At the bottom of a laboratory condenser, condensed solvent has to get from the coil's end to the outlet on the axis, through the floor of the water jacket. This part carries it and seals that floor against 0.5 bar.

Height zero is the lower seal plane; up is positive.

- Coil end: 7 mm tube, 4 mm bore, at +28.5, 11 mm off the axis, left-handed, sloping at 9.4°.
- Jacket: a 25 mm round opening in a 2 mm wall that rises outward at 40°. Its edge spans +1.9 to +4.5.
- Outlet shank: 20.5 mm outside, 16.5 mm inside, fused on at −10.

The part is fused to the coil and lowered through a 30.5 mm mouth at the jacket's top. The coil's length varies a little. Liquid must fall at 8° or more throughout, and bent walls must keep 1.2 mm. Yearly need: 2,000.

I make this from borosilicate 3.3 tube on the flame lathe. The neck keeps the shank's 20.5 mm outside and 2 mm wall. Above it the glass is gathered into a 24.5 mm ring, tooled to the jacket's 40° slope. The ring's edge is plain, so it can lie slightly high or low in the opening and still be sealed there. A 25 mm ring would be as wide as the opening and have no clearance to enter it; 24.5 mm leaves 0.25 mm all round for the flame to close.

From the ring the tube is drawn in to a bell that reaches a height of about 19 mm and is 11 to 12 mm across. The bell widens downward, so liquid has nowhere to collect, and it leaves about 11 mm of water round it inside the 34 mm jacket.

A tail hooked by hand joins the bell to the coil, with two bends of about 5.2 mm radius and a fall of 9.4° or more. It starts with a 1.9 mm wall, because bending leaves about 1.2 mm on the outside, and is drawn down to the coil's 7 mm at its end. At 14.9 mm from the axis it clears the mouth by 0.35 mm.

CAD program (CadQuery, mm):

```python
"""Lower funnel. Bell and straight neck; the jacket is sealed to the ring between them."""

from math import atan, cos, pi, radians, sin, tan
import cadquery as cq

SHANK_L = 10  # plain glass of the outlet shank, below its flame seam
FOOT_ANGLE = 40
WALL = 2
NECK_R, NECK_L = 20.5 / 2, 20
SEAL_R = 12.25  # the ring; it passes into the jacket's opening of 12.5 with no stop, and the flame closes the 0.25 all round where it lies
CROTCH_R = 9.2
FLARE_ANGLE = 25
FLARE_WALL = 1.5
TUBE_R = 3.5
COIL_R = 11
COIL_PITCH = 11.5
COIL_Z, COIL_START = 28.5, -65  # its lower end: height over the lower seal, bearing
TUBE_WALL = 1.5  # 1.2 is left on the outside of the winding
TUBE_BORE_R = TUBE_R - TUBE_WALL
SLOPE = atan(COIL_PITCH / (2 * pi * COIL_R))
BELL_FOOT_R, BELL_TOP_R, BELL_TOP_Z = 6, 5.4, 14
KNEE_OUT, ELBOW_H = 12.4, 5
TAIL_WALL = 1.9  # 1.2 is left on the outside of the bends
TAIL_R = TUBE_BORE_R + TAIL_WALL
LEAD = 10  # degrees of the helix over which a tail's wall runs down to the coil's
LEAD_H = COIL_PITCH * LEAD / 360
HEADING = cq.Vector(0, -cos(SLOPE), sin(SLOPE))
KNEE, ELBOW = cq.Vector(COIL_R, 0, 0) + HEADING * KNEE_OUT, cq.Vector(0, 0, ELBOW_H)  # where the bends' tangents meet
TAIL_H = ELBOW_H + (ELBOW - KNEE).Length - KNEE_OUT
BELL_H = COIL_Z - LEAD_H - TAIL_H
LOWER_TAIL = (cq.Location((0, 0, BELL_H + TAIL_H), (0, 0, 1), COIL_START + LEAD)
              * cq.Location((0, 0, 0), (1, 0, 0), 180))


def conical(point, angle, lift=0):
    """A conical face through a point, or a wall's thickness above that; gives the face's point at any radius."""
    return lambda r, *corner: (r, point[1] + (r - point[0]) * tan(radians(angle)) + lift / cos(radians(angle)), *corner)


foot, foot_in = (conical((NECK_R, 0), FOOT_ANGLE, lift) for lift in (0, WALL))
flare, flare_in = (conical(foot_in(CROTCH_R), -FLARE_ANGLE, lift) for lift in (0, -FLARE_WALL))
LOWER_OUTER = [(NECK_R, SHANK_L - NECK_L), foot(NECK_R, 3), foot(SEAL_R), foot_in(SEAL_R), flare(CROTCH_R, WALL), flare(BELL_FOOT_R, 3),
               (BELL_TOP_R, BELL_TOP_Z, 12), (TAIL_R, BELL_H - 1, 4), (TAIL_R, BELL_H)]
LOWER_INNER = [(NECK_R - WALL, SHANK_L - NECK_L), flare_in(NECK_R - WALL, WALL), flare_in(BELL_FOOT_R - WALL, 5),
               (BELL_TOP_R - WALL, BELL_TOP_Z, 10), (TUBE_BORE_R, BELL_H - 1.5, 6), (TUBE_BORE_R, BELL_H)]


def turned(section):
    """A closed half section, with its corners rounded, revolved about Z."""
    half = cq.Sketch().polygon([p[:2] for p in section + section[:1]])
    for r, z, radius in (p for p in section if len(p) == 3):
        half = half.vertices(cq.selectors.NearestToPointSelector((r, z, 0))).fillet(radius).reset()
    return cq.Workplane("XZ").placeSketch(half).revolve(360, (0, 0, 0), (0, 1, 0))


def tail_path():
    """From the helix at (COIL_R, 0, 0) up to the axis. The tail is drawn upside down; LOWER_TAIL turns it over."""
    onward = (ELBOW - KNEE).normalized()
    middle = KNEE + onward * KNEE_OUT
    knee = cq.Edge.makeTangentArc(cq.Vector(COIL_R, 0, 0), HEADING, middle)
    elbow = cq.Edge.makeTangentArc(middle, onward, cq.Vector(0, 0, TAIL_H))
    return cq.Workplane(obj=cq.Wire.assembleEdges([knee, elbow]))


def tail():
    """The hooked stem of a funnel, drawn down to the coil's tube at its end."""
    c, s = cos(radians(LEAD)), sin(radians(LEAD))
    start = cq.Plane(origin=(COIL_R, 0, 0), xDir=(1, 0, 0), normal=HEADING * -1)
    coil_end = cq.Plane(origin=(COIL_R * c, COIL_R * s, -LEAD_H), xDir=(c, s, 0), normal=(s, -c, 0))
    hook = cq.Workplane(start).circle(TAIL_R).circle(TUBE_BORE_R).sweep(tail_path(), transition="transformed")
    outside, bore = (
        cq.Workplane(obj=cq.Solid.makeLoft([cq.Workplane(start).circle(r_start).val(),
                                            cq.Workplane(coil_end).circle(r_end).val()]))
        for r_start, r_end in ((TAIL_R, TUBE_R), (TUBE_BORE_R, TUBE_BORE_R))
    )
    return hook.union(outside.cut(bore))


lower = turned(LOWER_OUTER + LOWER_INNER[::-1])
lower = lower.union(cq.Workplane(obj=tail().val().moved(LOWER_TAIL)))

result = lower
```
